Two service doors close the rear of a machine's central bay. One design must serve for hinging on the left or on the right.

1. Clear width between neighbours: 649 mm, with 4 mm gaps. Heights start at the skin's lower edge; the panel above begins at 1,853 mm.
2. Each door turns 90° on two pins. Their axis lies 12 mm in from the hinged edge and 12 mm behind the outer face; the pins are 160 mm from the door's top and bottom.
3. The hinge lugs, 18 mm deep, sit inside the hinged edge.
4. A lock with an M22 barrel sits on the vertical centre line at 1,771 mm.
5. Frame rails begin 30 mm behind the outer face.
6. One person lifts the door off.

80 a year.

A tray of 2 mm DC01 sheet, 641 x 1,851 mm, is stiff enough for a door that carries only itself, and weighs about 20 kg.

All four edges are folded in by 20 mm. That depth takes the 18 mm hinge lugs behind the sheet and stays 10 mm clear of the rails. The bend's outside radius matters too. As the door turns, a sharp corner 12 mm out and 12 mm forward of the pin would swing 5 mm beyond the shut edge and hit the neighbour. Rounded at 4 mm it swings out by 3.3 mm, inside the 4 mm gap.

The only opening is a 22.3 mm hole for the lock. As it lies on the centre line, the leaf has no hand until its lugs are welded on, so one blank and one set of bends serve both doors. It is painted after that welding.

CAD program (CadQuery, mm):

```python
"""Rear door, from the middle of its outer face: z = 0 lies 925.5 mm above the skin's lower edge, and y runs inward.

SEAM_Z, BASE_Z and TALL_DOOR_Z are heights above the floor; the skin's lower edge is at 138 mm.
"""

import cadquery as cq

SEAM_L, SEAM_R, SEAM_Z = -720, 570, 1995
SHEET, GAP = 2, 4
LIP = 20
DEVICE_HOLE = 22.3
BASE_Z = 140
RAIL_H = 50
BED_X = (SEAM_L + SEAM_R) / 2


def folded(width, length):
    """A channel along z with its web on y = 0 and its two sides folded inward."""
    inside = (
        cq.Workplane("XY")
        .box(width - 2 * SHEET, LIP, length, centered=(True, False, True))
        .edges("|Z and <Y")
        .fillet(SHEET)
        .translate((0, SHEET, 0))
    )
    return (
        cq.Workplane("XY")
        .box(width, LIP, length, centered=(True, False, True))
        .edges("|Z and <Y")
        .fillet(2 * SHEET)
        .cut(inside)
    )


def pan(width, height):
    """A panel with its face on y = 0 and four edges folded inward."""
    sides = folded(width, height - 4 * SHEET)
    flanges = folded(height, width - 4 * SHEET).rotate((0, 0, 0), (0, 1, 0), 90)
    return sides.union(flanges)


SEAM_RAIL_TOP = SEAM_Z - GAP / 2 - SHEET
LOCK_DROP = 32
TALL_DOOR_Z = (BASE_Z - SHEET, SEAM_RAIL_TOP - GAP / 2)

width = BED_X - SEAM_L - GAP
height = TALL_DOOR_Z[1] - TALL_DOOR_Z[0]
lock_z = SEAM_RAIL_TOP - RAIL_H - LOCK_DROP - sum(TALL_DOOR_Z) / 2

lock_hole = (
    cq.Workplane("XZ", origin=(0, 0, lock_z))
    .circle(DEVICE_HOLE / 2)
    .extrude(-SHEET)
)
door = pan(width, height).cut(lock_hole)

result = door
```
